On a camera aircraft, this plate floats on eight rubber balls and carries the pan motor of a 3 kg camera rig hung beneath it. From the pan axis, the balls sit at radius 72 mm, 45 degrees apart, with grooves 9 mm in diameter for 2 mm sheet. A 39 mm spacer meets the underside, with four M3 screws on a 32 mm circle. Six fixed hexagon posts, 5.5 mm across flats, pass through at radius 58 mm, 60 degrees apart, two of them 30 degrees either side of straight ahead, and so does a fixed 8 mm switch, 51 mm ahead of the axis. None may touch the plate as it moves. Landings reach three times gravity; the yearly need is 40.

The grooves settle the thickness at 2 mm, so the question is whether a light sheet is strong enough. At 3 g the rig pulls 88 N. Taken as a cantilever from the spacer's edge to the balls, that bends the plate to at most about 57 MPa, which phenolic laminate bears.

The outline is a 68 mm radius disc with an 11 mm radius lobe round each ball, so there's no full rim out at 83 mm. Fillets of 8 mm blend the lobes in. Posts and switch pass through 12 mm holes, with 2.8 mm of free movement round the posts and 2 mm round the switch. The ball pattern is turned 7.5 degrees from the posts, the most that eight and six equal spacings allow. Everything is routed and drilled from one side.

The model, in CadQuery:

```python
"""Upper damper plate. Floats on the dampers, and carries the pan motor."""

import math
import cadquery as cq

PLATE = 2
M3_FREE = 3.2
HANGER_R = 58
DAMPER_R = 72
DAMPER_TURN = 7.5
DAMPER_NECK = 9
DAMPER_PLATE_R, DAMPER_LOBE = 68, 11
GM_PCD = 32
GM_OPENING = 14
HOME_SWITCH_AT = (0, 51)


def polar(r, angle, across=0):
    """The point r out along a direction, and so far to its left."""
    c, s = math.cos(math.radians(angle)), math.sin(math.radians(angle))
    return (r * c - across * s, r * s + across * c)


def bolt_circle(d, count=4, start=45):
    return [polar(d / 2, start + 360 * k / count) for k in range(count)]


HANGERS = bolt_circle(2 * HANGER_R, 6, 0)
DAMPERS = bolt_circle(2 * DAMPER_R, 8, DAMPER_TURN)
GM_SCREWS = bolt_circle(GM_PCD)


def damper_blank():
    lobes = cq.Workplane("XY").pushPoints(DAMPERS).circle(DAMPER_LOBE).extrude(PLATE)
    return (
        cq.Workplane("XY")
        .circle(DAMPER_PLATE_R)
        .extrude(PLATE)
        .union(lobes)
        .edges("|Z")
        .filter(lambda e: abs(math.hypot(e.Center().x, e.Center().y) - DAMPER_PLATE_R) < 0.01)
        .fillet(8)
    )


plate = (
    damper_blank()
    .faces(">Z")
    .workplane(origin=(0, 0, 0))
    .hole(GM_OPENING)
    .pushPoints(DAMPERS)
    .hole(DAMPER_NECK)
    .pushPoints([*HANGERS, HOME_SWITCH_AT])
    .hole(12)
    .pushPoints(GM_SCREWS)
    .hole(M3_FREE)
)

result = plate
```
